A hand-worked isolating switch has to stay open or shut once the operator has swung it there. A spring strut holds it, pushing on a crank on the switch's shaft. I need the crank.

Take the shaft's axis as zero. The strut pivots on a fixed point 117 mm to the right. Its other end has a 10 mm pin, 35 mm from the axis, which swings from 35° below that line to 35° above. The strut pushes with 216 N at both ends and 404 N in the middle. Its eye, 10 mm thick, runs against one face of the crank.

On the same side sits a hub with a 30 mm spigot, 4 mm long, to which the crank is welded. A 6 mm cross pin, square to the crank's arm, holds the hub on the shaft.

Two M8 stop screws end the swing. Their heads face right, 23 mm left of the axis, 25 mm above and below it. The operator can force the shaft against them with 250 N × 254 mm = 64 N m.

It works outdoors, and we build 1,500 a year.

Everything this crank does lies in one plane, so it is a flat plate, laser-cut from 8 mm S235. The steel welds well to the hub and is zinc-plated with it against rain.

An arm tapers from 21 mm radius at the hub to 11 mm round the strut's pin. The 10 mm hole is reamed, and the strut's 404 N press on 10 × 8 mm: 5 MPa. The hub's hole is 30.2 mm. The spigot fills half the plate's depth and leaves 4 mm for the weld.

Two lobes of 7 mm radius meet the stop screws. They stand 87.6° to each side of the arm, 29.7 mm out. At either end of the swing one lobe is level with its screw and pushes straight along it. Operator and spring together give (64 + 5.6) N m / 25 mm = 2.8 kN, which shears the 14 x 8 mm lobe with 25 MPa.

The shape is symmetrical about the arm, so either face can lie against the hub. The round spigot doesn't set the angle, so a jig must hold the arm square to the hub's pin hole during welding.

The part in CadQuery (millimetres):

```python
"""Toggle crank. A lobe meets a stop screw at each end of the swing."""

import math
import cadquery as cq


def polar(radius, angle, centre=(0, 0)):
    return (centre[0] + radius * math.cos(math.radians(angle)), centre[1] + radius * math.sin(math.radians(angle)))


def heading(a, b):
    return math.degrees(math.atan2(b[1] - a[1], b[0] - a[0]))


LUG_T = 8
AXLE_SWING = 70
TOGGLE_R = 35
STOP_LOBE = (-16, 25)
STOP_LOBE_R = 7
WELD_PLAY = 0.2  # of the cut hole on the hub's spigot
SIDES = (-1, 1)


def arm(a, radius_a, b, radius_b):
    """Two round ends and their tangents, as a plate."""
    way, flare = heading(a, b), math.degrees(math.acos((radius_a - radius_b) / math.dist(a, b)))
    near = [polar(radius_a, way + t, a) for t in (flare, 180, -flare)]
    far = [polar(radius_b, way + t, b) for t in (-flare, 0, flare)]
    return (
        cq.Workplane("XY")
        .moveTo(*near[0])
        .threePointArc(near[1], near[2])
        .lineTo(*far[0])
        .threePointArc(far[1], far[2])
        .close()
        .extrude(LUG_T)
    )


HUB_SPIGOT = 30
CRANK_R = 21

part = arm((0, 0), CRANK_R, (TOGGLE_R, 0), 11)
for s in SIDES:
    lobe = polar(math.hypot(*STOP_LOBE), s * (heading((0, 0), STOP_LOBE) - AXLE_SWING / 2))
    part = part.union(arm((0, 0), CRANK_R - 2, lobe, STOP_LOBE_R))

result = (
    part.faces(">Z")
    .workplane(origin=(0, 0, 0))
    .pushPoints([(0, 0)])
    .hole(HUB_SPIGOT + WELD_PLAY)
    .pushPoints([(TOGGLE_R, 0)])
    .hole(10)
)
```
